- Keeps the rollers of a small linear slide from running out at the end of its slider. A gripper has four such ends: 4,000 a year.
- Datum: middle of the upper edge of the slider's end face, which is 16.4 mm wide and 4.7 mm high.
- M1.6 threads in that face, 3 mm either side of the middle and 2.8 mm down.
- Rollers, 2 mm in diameter, run along both sides in vees centred 8.7 mm from the middle and 2.25 mm down. The slider's half of each vee is 0.9 mm deep.
- Their cage, a strip 0.6 mm thick centred in the same place, travels 0.35 mm past the slider's end and must not be hit.
- The slider runs in a channel 18.4 mm wide, its floor 5 mm down. At full stroke only 0.5 mm is left to the channel's end, apart from screw heads.
- Load: only the push of a creeping roller strip.

The stop has to catch the rollers yet let their cage go by. The cage's inner face is 8.4 mm from the middle, and the root of the slider's vee 7.3 mm. A plate 16.2 mm wide ends at 8.1 mm: it covers 0.8 mm of the vee, enough to hold a roller, and clears the cage by 0.3 mm.

Its height of 4.5 mm keeps it 0.5 mm off the channel's floor. A thickness of 0.5 mm brings it level with the channel's end at full stroke, and is ample for a load that is only a light push.

A flat part like this is cheapest cut by laser from 304 sheet and tumbled, which takes the burr off edges that run close to the rollers. The two holes are 1.8 mm for M1.6 screws. The plate is symmetrical left to right, so one part serves all four ends.

The part in FreeCAD (millimetres):

```python
"""Roller stop. It shuts the ends of a jaw's vees. The origin is the middle of the upper edge."""

import FreeCAD as App
import Part
from FreeCAD import Vector

STOP_T, STOP_W, STOP_H, STOP_R, STOP_HOLE, STOP_SCREW_Y, STOP_SCREW_DROP = 0.5, 16.2, 4.5, 0.4, 1.8, 3, 2.8

plate = Part.makeBox(STOP_W, STOP_H, STOP_T, Vector(-STOP_W / 2, -STOP_H, 0))
corners = [e for e in plate.Edges if abs(e.CenterOfMass.z - STOP_T / 2) < 1e-6]
plate = plate.makeFillet(STOP_R, corners)

holes = [
    Part.makeCylinder(STOP_HOLE / 2, STOP_T + 2, Vector(s * STOP_SCREW_Y, -STOP_SCREW_DROP, -1))
    for s in (-1, 1)
]
stop = plate.cut(holes)

result = stop
Part.show(result)
```
